Two wall-hung meter cabinets stand side by side, and live bars pass from one to the other through a port. Rain must not get in at that joint. Give depths from the cabinet's back and heights from the port's middle.

On our left wall an insulating plate, 110 x 437 mm, covers depths 4 to 114 and stands 2 mm proud of the steel. Its mouth is 55 x 357 mm, centred at depth 40. Four steel embosses rise 4 mm from the wall at depths 34 and 72, heights ±200; they are 26 mm across at the plate's face and 22 at their tops. Six rivet heads, 8.4 mm across and 1.7 high, sit at (53, ±210), (95, ±203) and (95, ±68).

Bolts draw the neighbour's flat wall hard onto the embosses, which carry the earth, so nothing may hold it off. Its opening is 68 x 362 mm, centred at depth 56. We need 2,000 a year.

The embosses are 4 mm high and the plate takes 2, so 2 mm is left between the plate and the neighbour's wall. A soft closed-cell EPDM foam 3 mm thick fills it: it is squeezed by a third, and gives way before it can keep the walls off the embosses. An adhesive back holds it on the plate until the cabinets meet.

It has the plate's whole outline, 110 x 437 mm, and a window of 55 x 357 mm that matches the mouth. Beside the window, the narrowest strip is at the back, from depth 4 to 12.5: 8.5 mm of foam, all of it facing the neighbour's steel.

Four holes of 26 mm fit round the embosses where they leave the plate. Six of 10 mm clear the rivet heads, which would otherwise squeeze the foam to 0.3 mm. All of this is a flat outline, so a steel-rule die cuts it from sheet in one stroke.

CAD program (build123d, mm):

```python
"""Gasket. Stands free on the exit plate until the joining bolts draw the neighbouring unit onto the embosses."""

import math
from build123d import *

BUS_T, BUS_D = 8, 49
BUS_MIDDLE_D = BUS_D + BUS_T / 2
PORT_D = 40
PORT = (60, 362)
PLATE_D = 59
PLATE = (110, 437)
GASKET_HOLE = 10
GASKET_T = 3
GASKET_GAP = 2
JOINING_HOLES = [(BUS_MIDDLE_D + d, z) for d in (-19, 19) for z in (-200, 200)]  # depth, height from the port's middle
JOINING_PAD = 22
PLATE_RIVETS = [(d, side * z) for d, z in ((BUS_MIDDLE_D, 210), (95, 203), (95, 68)) for side in (-1, 1)]
CUT = Mode.SUBTRACT
UP = (Align.CENTER, Align.CENTER, Align.MIN)


def standing(plane, places, z0, z1):
    return [plane.location * Pos(x, y, z0) * Rot(0 if z1 > z0 else 180, 0, 0) for x, y in places]


def pad(size, z0, z1, places=((0, 0),), r=2, draft=0, mode=Mode.ADD, plane=Plane.XY):
    """Rounded rectangles, full size at z0 and narrowing toward z1 by the draft."""
    with BuildPart() as one:
        with BuildSketch():
            RectangleRounded(*size, r)
        extrude(amount=abs(z1 - z0), taper=draft)
    with Locations(*standing(plane, places, z0, z1)):
        add(one.part, mode=mode)


def pegs(d, z0, z1, places=((0, 0),), draft=0, mode=Mode.ADD, plane=Plane.XY):
    """Rounds, full size at z0 and narrowing toward z1 by the draft."""
    h = abs(z1 - z0)
    with Locations(*standing(plane, places, z0, z1)):
        if draft:
            Cone(d / 2, d / 2 - h * math.tan(math.radians(draft)), h, align=UP, mode=mode)
        else:
            Cylinder(d / 2, h, align=UP, mode=mode)


def holes(d, z0, z1, places=((0, 0),), draft=0, plane=Plane.XY):
    pegs(d, z0, z1, places, draft, CUT, plane)


def windows(size, z0, z1, places=((0, 0),), r=2, draft=0, plane=Plane.XY):
    pad(size, z0, z1, places, r, draft, CUT, plane)


def port_gasket(size, depth, hole):
    pad(size, 0, GASKET_T, [(depth, 0)])
    holes(hole, 0, GASKET_T, JOINING_HOLES)


with BuildPart() as gasket:
    port_gasket(PLATE, PLATE_D, JOINING_PAD + 2 * GASKET_GAP)
    windows((PORT[0] - 5, PORT[1] - 5), 0, GASKET_T, [(PORT_D, 0)])
    holes(GASKET_HOLE, 0, GASKET_T, PLATE_RIVETS)

result = gasket.part
```
